A drone's camera gimbal, about 170 g, hangs from this part, which floats on four rubber dampers. Datum: the vertical yaw axis, x across, y lengthwise.

The dampers have 6 mm necks with 2 mm grooves, 23 mm out along x and y. Fixed 6 mm spacers pass through the same level at (±22, ±20) and must never be touched. The yaw motor bolts on below with four M2 screws on a 16 mm circle at 45 degrees. It has a hollow shaft with a 6 mm bore, and sockets at y = ±8.5 whose 2.8 x 5 mm plugs enter from above.

A 3 mm pin turns with the motor, 14.5 mm out, resting 72 degrees from +x toward +y. It must be stopped after 123 degrees each way by clinched posts of 4.2 mm diameter, with 2.4 N at most. A 3 g landing pulls with 5 N. Yearly volume: 100.

The damper grooves ask for 2 mm sheet. Aluminium 6061 at that thickness carries 5 N easily and takes clinched posts; it is laser cut and anodised.

A plain disc reaching round all four dampers would need a radius of 28.5 mm, and the spacers' near sides are only 26.7 mm out. So the plate is a 42 mm disc with four 11 mm wide ears along x and y. The spacers stand between the ears, 5.7 mm clear of the disc, which leaves room to sway.

The posts stand where the pin touches them at the right angle. Pin and post meet with centres 3.6 mm apart, which is 14.3 degrees at this radius, so the 4.2 mm holes lie 137.3 degrees from the pin's rest. Because they float with the motor, swaying does not shift the stops.

A 24 x 4 mm slot clears both plugs, and a 7 mm hole the shaft's bore. The motor's screws get 2.4 mm holes.

CAD program (FreeCAD, mm):

```python
"""Gimbal plate."""

import math
import FreeCAD as App
import Part
from FreeCAD import Vector

CLEAR = {2: 2.4, 2.5: 2.9, 3: 3.4}  # clearance holes, ISO 273 medium
PLATE_T = 2
DAMPER_NECK = 6
YAW_RANGE = (-120, 120)
OVERRUN = 3
DAMPER_R = 23
FLOAT_D = 42
GM_BORE = 6
GM_BASE_PCD = 16
SIGNAL_SLOT = (24, 4)
YAW_PIN_D = 3
YAW_PIN_R = 14.5
YAW_PIN_ANGLE = 72
YAW_STOP = (4.2, 8)


def holes(d, places):
    return [Part.makeCylinder(d / 2, PLATE_T, place) for place in places]


def turned(point, angle):
    return App.Rotation(Vector(0, 0, 1), angle).multVec(point)


def ring(pcd, start=45):
    return [turned(Vector(pcd / 2, 0, 0), start + 90 * k) for k in range(4)]


def stop_angles(joint_range):
    return joint_range[0] - OVERRUN, joint_range[1] + OVERRUN


def arc(a, b, c):
    return Part.Arc(a, b, c).toShape()


def line(a, b):
    return Part.LineSegment(a, b).toShape()


def prism(edges):
    return Part.Face(Part.Wire(edges)).extrude(Vector(0, 0, PLATE_T))


YAW_PIN = turned(Vector(YAW_PIN_R, 0, 0), YAW_PIN_ANGLE)
YAW_TOUCH = 2 * math.degrees(math.asin((YAW_PIN_D + YAW_STOP[0]) / 4 / YAW_PIN_R))
YAW_STOPS = [turned(YAW_PIN, angle + math.copysign(YAW_TOUCH, angle)) for angle in stop_angles(YAW_RANGE)]

# round plate with four damper arms, filleted where they meet
float_r = FLOAT_D / 2
arm_r = 11 / 2
fillet_r = 3
fillet_y = arm_r + fillet_r
fillet_x = math.sqrt((float_r + fillet_r) ** 2 - fillet_y ** 2)
centre = Vector(fillet_x, fillet_y, 0)
inward = centre * (-1 / (float_r + fillet_r))
on_arm = centre + Vector(0, -fillet_r, 0)
on_fillet = centre + (inward + Vector(0, -1, 0)).normalize() * fillet_r
on_float = centre + inward * fillet_r

quarter = [
    Vector(DAMPER_R, -arm_r, 0),
    Vector(DAMPER_R + arm_r, 0, 0),
    Vector(DAMPER_R, arm_r, 0),
    on_arm,
    on_fillet,
    on_float,
    turned(Vector(float_r, 0, 0), 45),
    Vector(on_float.y, on_float.x, 0),
    Vector(on_fillet.y, on_fillet.x, 0),
    Vector(on_arm.y, on_arm.x, 0),
    Vector(arm_r, DAMPER_R, 0),
]
outline = []
for k in range(4):
    p = [turned(point, 90 * k) for point in quarter]
    outline += [
        arc(p[0], p[1], p[2]),
        line(p[2], p[3]),
        arc(p[3], p[4], p[5]),
        arc(p[5], p[6], p[7]),
        arc(p[7], p[8], p[9]),
        line(p[9], p[10]),
    ]
plate = prism(outline)

# motor bore, with the signal slot over the yaw motor's sockets
bore_r = (GM_BORE + 1) / 2
slot_r = SIGNAL_SLOT[1] / 2
slot_end = SIGNAL_SLOT[0] / 2
meet_y = math.sqrt(bore_r ** 2 - slot_r ** 2)
half = [
    Vector(slot_r, -meet_y, 0),
    Vector(bore_r, 0, 0),
    Vector(slot_r, meet_y, 0),
    Vector(slot_r, slot_end - slot_r, 0),
    Vector(0, slot_end, 0),
    Vector(-slot_r, slot_end - slot_r, 0),
    Vector(-slot_r, meet_y, 0),
]
opening = []
for k in range(2):
    p = [turned(point, 180 * k) for point in half]
    opening += [
        arc(p[0], p[1], p[2]),
        line(p[2], p[3]),
        arc(p[3], p[4], p[5]),
        line(p[5], p[6]),
    ]

cutters = holes(DAMPER_NECK, ring(2 * DAMPER_R, 0))
cutters += holes(CLEAR[2], ring(GM_BASE_PCD))
cutters += holes(YAW_STOP[0], YAW_STOPS)
cutters.append(prism(opening))
for cutter in cutters:
    plate = plate.cut(cutter)

result = plate
Part.show(result)
```
